- Upper half of the knee joint in a load-carrying leg frame. It joins the thigh member to the shin's pivots, in front of and beside the wearer's knee.
- Datum: middle of the knee axis.
- Shin: ears with outer faces at ±70.6 mm carry 8 mm pins that end at ±77.4 mm, under 40 mm caps. Bushes for the pins are 10 mm outside and 5 mm long, with flanges 20 mm across and 1 mm thick that lie between this part's ears and the shin's.
- Thigh member: 63 mm wide, its rear face 108.5 mm ahead of the axis. Two M6 bolts come from the front at heights 143 and 188. Its foot can reach down to height 71. From 113 mm above the foot, its outer edge curves outward with a radius of 72 mm.
- Two rubber buffers, tops at height 24, centred ±66 mm sideways and 67 mm ahead, stop the straight knee. They stand on slanted faces of the shin, which start from its ears' outer faces 49 mm ahead, run inward at 37° from straight ahead and reach up to height 30.
- At 120° of flexion, a step on each shin ear arrives 4 mm behind the axis, 37 mm above it.
- Load: 730 N down, 22 mm ahead of the axis, with 73 N·m of bending in the thigh member.
- Outdoors; 400 a year.

A curved shell with ears, a channel and bosses would waste most of a milled block, and 400 a year won't pay for a die-casting die. So it is investment-cast in A356, heat-treated to T6, with the ears faced and bored afterwards.

The front wall is 2 mm and the sides 2.6 mm. Pads inside the ears bring them to 5 mm, the bushes' length.

The thigh member sits in a channel 64 mm wide, between ribs 4 mm high. Its bending pulls at the lower bolt: 73 N·m over the 53 mm to the channel's top edge is about 1.4 kN. The 2.3 mm floor has room for only two turns of M6 thread, so both bolts enter bosses 11.5 mm long, and a cross beam leads the lower one's pull into the flanges at both sides.

At its shortest setting the thigh member doesn't fit a channel that is 64 mm wide all the way up. Its outer edge starts to widen at height 71 + 113 = 184, and at the channel's top edge, 12 mm higher, it stands out by 12² / (2 x 72) = 1 mm. The play is 0.5 mm, so it would run 0.5 mm into the rib. From height 184 up the channel is therefore 66 mm wide, which leaves 33 - 31.5 - 1 = 0.5 mm of play. Both sides are widened, so that the part fits either leg.

In the straight knee the buffers bear 730 x 22 / 67 = 240 N together, on rim pads 7 mm thick. A 3.5 mm rib in each ear meets the shin's step at full flexion.

The part in FreeCAD (millimetres):

```python
"""Knee shell. z is up and -y is ahead. The origin lies 22 mm ahead of the middle of the knee axis, which runs through y = 22, z = 0.

KNEE_Z, LINK_FOOT and LINK_TOP_HOLE are heights over the floor.
"""

import FreeCAD as App
import Part
from FreeCAD import Vector
from math import cos, pi, radians, sin, tan

KNEE_Y, KNEE_Z = 22, 495  # further behind the load line than the leg bows under load, so that weight presses the knee straight


class SMALL:
    """A pin pressed into the inner link, a bush pressed into the outer link, and a cap screwed to the pin."""

    seat = 10  # bore for the bush
    inner = 4  # thickness of the inner link
    gap = 1.4  # between the links
    outer = 5  # thickness of the outer link


ROW_PITCH, BOLT_SPAN = 15, 45  # length adjustment
LINK_W = 63
LINK_BACK = -86.5
LINK_FOOT = 581
LINK_TOP_HOLE = 698
KNEE_EAR_X, KNEE_EAR_R, KNEE_WALL, KNEE_SIDE_WALL, KNEE_BEAD = 77, 22, 2, 2.6, 4.6
KNEE_ROWS = ((-30, -92), (41, -91), (52, -88), (66, -86), (110, -86), (200, -86))  # height, front
KNEE_TOP, KNEE_RIM, BUFFER_TOP = 196, 41, 24
NECK_W, NECK_FOOT, NECK_FLOOR, NECK_RIB, CHANNEL_PLAY = 82, 78, 2.3, 4, 0.5
CHANNEL_MOUTH_W, CHANNEL_MOUTH_Z = 66, 184  # from this height up, the thigh link widens at its shortest setting
RIM_PAD_X, RIM_PAD_TOP, RIM_PAD_PLAY = 56.5, 31, 2  # inward pads on the rim cover the tops of the buffers
KNEE_STOP_Z, KNEE_STOP_Y = (35.5, 39), 4  # a rib inside each ear ends the flexion, this far behind the axis
EAR_LAND = 10.5
KNEE_ROOM_FULLNESS = 2.44  # the inside is rounder than the outside, which thickens the wall where it turns to the sides
NECK_BOSS_D, NECK_BOSS, NECK_BEAM = 13, 11.5, (3.5, 17)  # tapped bosses for the thigh bolts; the lower one's beam, at its ends and in its middle
KNEE_SHOULDER = ((41, 130), (49, 114), (64, 94), (74, 74), (80, 50))
SHIN_EAR_X = KNEE_EAR_X - SMALL.outer - SMALL.gap
FACET_CORNER = -27
FACET_ANGLE = 37
AROUND = 120


def mirrored(points):
    """A right half, followed by its left half."""
    return [*points, *((-x, y) for x, y in reversed(points) if x)]


def xz(x, z):
    """A point of a profile that is extruded along y."""
    return Vector(x, -AROUND, z)


def yz(y, z):
    """A point of a profile that is extruded along x."""
    return Vector(-AROUND, y, z)


def lines(*points):
    return Part.makePolygon(list(points)).Edges


def arc(plane, u, v, radius, start, end):
    """An arc about (u, v) on a plane, between two angles in degrees."""
    angles = [radians(a) for a in (start, (start + end) / 2, end)]
    return Part.Arc(*[plane(u + radius * cos(a), v + radius * sin(a)) for a in angles]).toShape()


def spline(points, start, end):
    """A curve through points, with the directions of its ends."""
    curve = Part.BSplineCurve()
    curve.interpolate(Points=points, InitialTangent=start, FinalTangent=end)
    return curve.toShape()


def even_spline(points, start, end):
    """A cubic curve through points at the parameters 0, 1, 2 ..., with the full derivatives at its ends."""
    last = len(points) - 1
    factors, rests = [0], [start]
    for k in range(1, last):
        factor = 1 / (4 - factors[-1])
        rests.append(((points[k + 1] - points[k - 1]) * 3 - rests[-1]) * factor)
        factors.append(factor)
    slopes = [end]
    for factor, rest in zip(reversed(factors), reversed(rests)):
        slopes = [rest - slopes[0] * factor, *slopes]
    inner = [points[k] * 2 - points[k + 1] + (slopes[k] * 2 + slopes[k + 1]) * (1 / 3) for k in range(1, last)]
    poles = [points[0], points[0] + start * (1 / 3), *inner, points[-1] - end * (1 / 3), points[-1]]
    curve = Part.BSplineCurve()
    curve.buildFromPolesMultsKnots(poles, [4] + [1] * (last - 1) + [4], [float(k) for k in range(last + 1)], False, 3)
    return curve.toShape()


def rounded_rectangle(width, depth, radius, front, z):
    """A level face, centred on x = 0, that reaches from y = front backward."""

    def level(x, y):
        return Vector(x, y, z)

    x, near, far = width / 2 - radius, front + radius, front + depth - radius
    corners = [arc(level, u, v, radius, a, a + 90) for u, v, a in ((x, far, 0), (-x, far, 90), (-x, near, 180), (x, near, 270))]
    edges = []
    for a, b in zip(corners, corners[1:] + corners[:1]):
        edges += [a, Part.makeLine(a.Vertexes[-1].Point, b.Vertexes[0].Point)]
    return Part.Face(Part.Wire(edges))


def eased(rows, count=24):
    """Rows at even heights, on curves that pass through the given ones and never overshoot them."""
    rates = [[(v - u) / (b[0] - a[0]) for u, v in zip(a, b)] for a, b in zip(rows, rows[1:])]
    slopes = [rates[0], *([2 * p * q / (p + q) if p * q > 0 else 0 for p, q in zip(a, b)] for a, b in zip(rates, rates[1:])), rates[-1]]
    for n in range(count + 1):
        z = rows[0][0] + (rows[-1][0] - rows[0][0]) * n / count
        k = max(i for i in range(len(rows) - 1) if rows[i][0] <= z)
        h = rows[k + 1][0] - rows[k][0]
        t = (z - rows[k][0]) / h
        yield [(1 + 2 * t) * (1 - t) ** 2 * a + t * (1 - t) ** 2 * h * p + t * t * (3 - 2 * t) * b + t * t * (t - 1) * h * q for a, b, p, q in zip(rows[k], rows[k + 1], slopes[k], slopes[k + 1])]


def limb(rows, fullness, widest, rear):
    """An upright body through rows of (height, half width, front): round toward -y, and straight from y = widest back to y = rear."""

    def section(z, half, front):
        fine = [Vector(half * cos(k * pi / 400) ** (2 / fullness), widest + (front - widest) * sin(k * pi / 400) ** (2 / fullness), z) for k in range(200)] + [Vector(0, front, z)]
        way = [0]
        for a, b in zip(fine, fine[1:]):
            way.append(way[-1] + (b - a).Length)
        right = []
        for n in range(9):
            s = way[-1] * n / 9
            i = max(j for j, w in enumerate(way) if w <= s)
            right.append(fine[i] + (fine[i + 1] - fine[i]) * ((s - way[i]) / (way[i + 1] - way[i])))
        points = [*right, fine[-1], *(Vector(-p.x, p.y, z) for p in reversed(right))]
        nose = even_spline(points, Vector(0, -way[-1] / 9, 0), Vector(0, way[-1] / 9, 0))
        return Part.Wire([nose, *lines(points[-1], Vector(-half, rear, z), Vector(half, rear, z), points[0])])

    return Part.makeLoft([section(*row) for row in eased(rows)], True, False, False, 8)


def bolt_levels(top_hole):
    """Heights of the two bolts as drawn: in the second and the fifth of the thigh member's row of holes, from the top."""
    return top_hole - ROW_PITCH, top_hole - ROW_PITCH - BOLT_SPAN


NECK_BOLTS = [z - KNEE_Z for z in bolt_levels(LINK_TOP_HOLE)]


def knee_shell_skin():
    skin = limb([(z, KNEE_EAR_X, front) for z, front in KNEE_ROWS], 2.5, -10, 50)

    # the ribs beside the channel
    neck = rounded_rectangle(NECK_W, 20, 4, LINK_BACK - NECK_RIB, NECK_FOOT + 8)
    fade = rounded_rectangle(NECK_W, 20, 4, LINK_BACK + 10, NECK_FOOT - 12)
    ribs = fade.extrude(Vector(0, -NECK_RIB - 10, 20))
    ribs = ribs.fuse(neck.extrude(Vector(0, 0, KNEE_TOP - NECK_FOOT))).removeSplitter()
    skin = skin.fuse(ribs).removeSplitter()

    x, low = KNEE_SHOULDER[-1][0], -AROUND
    right = [
        arc(xz, NECK_W / 2 - 5, KNEE_TOP - 5, 5, 90, 0),
        *lines(xz(NECK_W / 2, KNEE_TOP - 5), xz(*KNEE_SHOULDER[0])),
        spline([xz(*p) for p in KNEE_SHOULDER], Vector(0, 0, -1), Vector(0.1, 0, -1)),
        *lines(xz(*KNEE_SHOULDER[-1]), xz(x, low)),
    ]
    left = [e.mirror(Vector(0, 0, 0), Vector(1, 0, 0)) for e in reversed(right)]
    foot = lines(xz(x, low), xz(-x, low))
    top = lines(xz(5 - NECK_W / 2, KNEE_TOP), xz(NECK_W / 2 - 5, KNEE_TOP))
    outline = Part.Face(Part.Wire([*right, *foot, *left, *top]))
    skin = skin.common(outline.extrude(Vector(0, 2 * AROUND, 0)))

    # channel for the thigh link, as far as its shortest setting
    width = LINK_W + 2 * CHANNEL_PLAY
    skin = skin.cut(Part.makeBox(width, 20, 2 * AROUND, Vector(-width / 2, LINK_BACK - 20, LINK_FOOT - ROW_PITCH - KNEE_Z - 1)))
    # its wider mouth, on both sides, so that the shell fits either leg
    skin = skin.cut(Part.makeBox(CHANNEL_MOUTH_W, 20, AROUND, Vector(-CHANNEL_MOUTH_W / 2, LINK_BACK - 20, CHANNEL_MOUTH_Z)))

    # the rim, which rests on the buffers, and the front of the ears
    rim = [(-AROUND, KNEE_RIM), (-88, KNEE_RIM), (-72, KNEE_RIM - 5), (-56, BUFFER_TOP)]
    ear_front = KNEE_Y - KNEE_EAR_R
    edges = [
        spline([yz(*p) for p in rim], Vector(0, 1, 0), Vector(0, 1, -0.8)),
        *lines(yz(*rim[-1]), yz(ear_front - KNEE_EAR_R, BUFFER_TOP)),
        arc(yz, ear_front - KNEE_EAR_R, BUFFER_TOP - KNEE_EAR_R, KNEE_EAR_R, 90, 0),
        *lines(yz(ear_front, BUFFER_TOP - KNEE_EAR_R), yz(ear_front, 0)),
        arc(yz, KNEE_Y, 0, KNEE_EAR_R, 180, 270),
        *lines(yz(KNEE_Y, -KNEE_EAR_R), yz(AROUND, -KNEE_EAR_R), yz(AROUND, -AROUND), yz(-AROUND, -AROUND), yz(*rim[0])),
    ]
    skin = skin.cut(Part.Face(Part.Wire(edges)).extrude(Vector(2 * AROUND, 0, 0)))
    return skin.removeSplitter()


def knee_shell_room():
    rows = [(z, KNEE_EAR_X - KNEE_SIDE_WALL, front + KNEE_WALL) for z, front in KNEE_ROWS]
    room = limb([(-AROUND / 2, *rows[0][1:]), *rows[1:-1], (KNEE_TOP + 30, *rows[-1][1:])], KNEE_ROOM_FULLNESS, -10, 60)

    # a pad inside each ear makes it as thick as the bush is long
    for x in (-KNEE_EAR_X, KNEE_EAR_X):
        room = room.cut(Part.makeBox(2 * SMALL.outer, AROUND / 2, 2 * EAR_LAND, Vector(x - SMALL.outer, KNEE_Y + EAR_LAND - AROUND / 2, -EAR_LAND)))

    # the channel's floor is even from rib to rib
    floor = rounded_rectangle(NECK_W - 2 * KNEE_BEAD - 1, 30, 4, LINK_BACK + NECK_FLOOR, NECK_FOOT + 12)
    room = room.fuse(floor.extrude(Vector(0, 0, AROUND))).removeSplitter()

    # pads over the buffers
    inner = FACET_CORNER - (SHIN_EAR_X - RIM_PAD_X) / tan(radians(FACET_ANGLE)) - RIM_PAD_PLAY / sin(radians(FACET_ANGLE))
    corners = [(RIM_PAD_X, inner), (RIM_PAD_X, -AROUND), (KNEE_EAR_X, -AROUND), (KNEE_EAR_X, inner + (KNEE_EAR_X - RIM_PAD_X) / tan(radians(FACET_ANGLE)))]
    outline = Part.makePolygon([Vector(x, y, BUFFER_TOP) for x, y in corners + corners[:1]])
    pad = Part.Face(outline).extrude(Vector(0, 0, RIM_PAD_TOP - BUFFER_TOP))
    room = room.cut(pad).cut(pad.mirror(Vector(0, 0, 0), Vector(1, 0, 0)))

    # ribs that the shin's ears stop on
    half = KNEE_EAR_X - SHIN_EAR_X + SMALL.inner
    for x in (-KNEE_EAR_X, KNEE_EAR_X):
        room = room.cut(Part.makeBox(2 * half, AROUND, KNEE_STOP_Z[1] - KNEE_STOP_Z[0], Vector(x - half, KNEE_Y + KNEE_STOP_Y - AROUND, KNEE_STOP_Z[0])))

    # a flange turned back along neck and shoulders
    bead = [xz(x - KNEE_BEAD, z - 2) for x, z in KNEE_SHOULDER]
    edges = [
        spline(bead, Vector(0, 0, -1), Vector(0.1, 0, -1)),
        *lines(bead[-1], xz(AROUND, bead[-1].z), xz(AROUND, KNEE_TOP + 10), xz(bead[0].x, KNEE_TOP + 10), bead[0]),
    ]
    flange = Part.Face(Part.Wire(edges)).extrude(Vector(0, 2 * AROUND, 0))
    room = room.cut(flange).cut(flange.mirror(Vector(0, 0, 0), Vector(1, 0, 0)))

    # rear edge
    ear = arc(yz, KNEE_Y, 0, KNEE_EAR_R, -80, 20)
    low, high = [yz(KNEE_Y + KNEE_EAR_R * cos(radians(a)), KNEE_EAR_R * sin(radians(a))) for a in (-80, 20)]
    edge = [high, yz(19, 46), yz(-26, 72), yz(-52, 100), yz(-66, 135)]
    edges = [
        ear,
        spline(edge, Vector(0, -sin(radians(20)), cos(radians(20))), Vector(0, -0.22, 1)),
        *lines(edge[-1], yz(-80, KNEE_TOP + 5), yz(-80, KNEE_TOP + 30), yz(AROUND, KNEE_TOP + 30), yz(AROUND, -AROUND / 2), yz(low.y - 4, -AROUND / 2), yz(low.y - 4, -KNEE_EAR_R - 1), low),
    ]
    room = room.fuse(Part.Face(Part.Wire(edges)).extrude(Vector(2 * AROUND, 0, 0))).removeSplitter()

    # bosses for the bolts; a beam leads the lower one's pull into both flanges
    y = LINK_BACK + NECK_BOSS
    for z in NECK_BOLTS:
        room = room.cut(Part.makeCylinder(NECK_BOSS_D / 2, 2 * NECK_BOSS, Vector(0, y, z), Vector(0, -1, 0)))
    end, middle = NECK_BEAM
    corners = mirrored([(x, NECK_BOLTS[1] + half) for x, half in ((0, -middle / 2), (NECK_W / 2, -end / 2), (NECK_W / 2, end / 2), (0, middle / 2))])
    outline = Part.makePolygon([Vector(x, y, z) for x, z in corners + corners[:1]])
    room = room.cut(Part.Face(outline).extrude(Vector(0, -2 * NECK_BOSS, 0)))
    return room.removeSplitter()


shell = knee_shell_skin().cut(knee_shell_room())
for side in (1, -1):
    shell = shell.cut(Part.makeCylinder(SMALL.seat / 2, 10, Vector(side * KNEE_EAR_X, KNEE_Y, 0), Vector(-side, 0, 0)))
for z in NECK_BOLTS:
    shell = shell.cut(Part.makeCylinder(6 / 2, 2 * NECK_BOSS, Vector(0, LINK_BACK, z), Vector(0, 1, 0)))

result = shell.removeSplitter()
Part.show(result)
```
